A clutch connects the motor to the infeed screw of a hobbing machine. One half is a worm wheel that idles on the shaft until a sliding spool engages it. Design the sleeve that carries this wheel; distances are from the wheel's mid-plane toward the spool.
- Shaft: steel, 39.98 mm in diameter. With the clutch out, the wheel may turn on it at up to 54 rpm.
- Wheel: bronze, 60 mm bore, 28 mm wide, with a keyway for a 10 × 8 mm key. It stays on for good.
- A collar's face stands at −14.1.
- Spool: hardened steel, with three dogs of 54° between radii of 25 and 34 mm. When engaged, its face is at 34 and its dogs reach back to 26.5. It withdraws by 12 mm.
- The dogs must drop in while the wheel turns slowly.
- Torque is 150 N m, and 290 N m at starting.
- Oil drips from above. Quantity: 30 a year.

One bronze piece serves as bearing, wheel hub and clutch half. The wheel slides on the shaft only while the clutch is out and no torque passes; once engaged, the two turn together. A plain 40.06 mm bore is therefore enough, with no separate bush.

The wheel is shrunk onto a 60.08 mm seat, 0.08 mm over its bore, against a 70 mm shoulder. A 22 mm key backs up the grip. The shrunk wheel squeezes the bore beneath it by about 0.04 mm, to 40.02 mm; that leaves 0.04 mm of play on the shaft, still enough for a wheel that idles at 54 rpm.

Three dogs, 8 mm high, face the spool. Each spans 54° and leaves a gap of 66°, so the spool's 54° dogs have 12° in which to drop in as they pass. At starting they press with 290 / 0.0295 / 3 = 3,300 N on 9 × 7.5 mm, or 49 MPa.

That load, with its knocks, is why I take aluminium bronze CuAl10, which is stronger than tin bronze and still runs on steel. The sleeve is only 48 mm long; it is turned, and its dogs and key seat are milled.

CAD program (OpenSCAD, mm):

```openscad
// Dog sleeve.

$fn = 192;

FEED_WHEEL_WIDE = 28;
SHAFT_D = 40;
WHEEL_SEAT = [60.08, FEED_WHEEL_WIDE / 2];  // a feed worm wheel is shrunk on it
KEY = [10, 8, 5];  // DIN 6885: wide, high, deep in shaft
DOG_H = 8;
DOG_ANGLE = 54;  // in gaps of 66 degrees, so that the dogs drop in as they pass
SLEEVE_DOGS = DOG_ANGLE + 0.2;  // the driving flanks meet
SHORT_SLEEVE = 26;
RUN = 0.06;
eps = 0.01;

function polar(r, degrees) = [r * cos(degrees), r * sin(degrees)];

// Diameters [d, up to z] from start on, around a bore.
module stepped(start, steps, bore) {
    points = [
        for (k = [0 : len(steps) - 1])
            let (r = steps[k][0] / 2, begin = k == 0 ? start : steps[k - 1][1])
                each [[r, begin], [r, steps[k][1]]]
    ];
    rotate_extrude()
        polygon(concat([[bore / 2, start]], points, [[bore / 2, steps[len(steps) - 1][1]]]));
}

module key_seat(d, z, long) {
    wide = KEY[0];
    high = KEY[1];
    deep = KEY[2];
    translate([d / 2 - deep, 0, z])
        rotate([0, 90, 0])
            hull()
                for (side = [-1, 1])
                    translate([side * (long - wide) / 2, 0, 0])
                        cylinder(d = wide, h = high);
}

// Three clutch dogs.
module dogs(ends, start) {
    translate([0, 0, ends[0] - eps])
        linear_extrude(ends[1] - ends[0] + eps)
            for (k = [0 : 2])
                rotate(start + k * 120)
                    difference() {
                        intersection() {
                            polygon([[0, 0], polar(50, -DOG_ANGLE / 2), polar(50, DOG_ANGLE / 2)]);
                            circle(34);
                        }
                        circle(25);
                    }
}

start = -WHEEL_SEAT[1];
steps = [WHEEL_SEAT, [70, SHORT_SLEEVE]];
long = SHORT_SLEEVE;

difference() {
    union() {
        stepped(start, steps, SHAFT_D + RUN);
        dogs([long, long + DOG_H], SLEEVE_DOGS);
    }
    key_seat(WHEEL_SEAT[0], 0, 22);
}
```
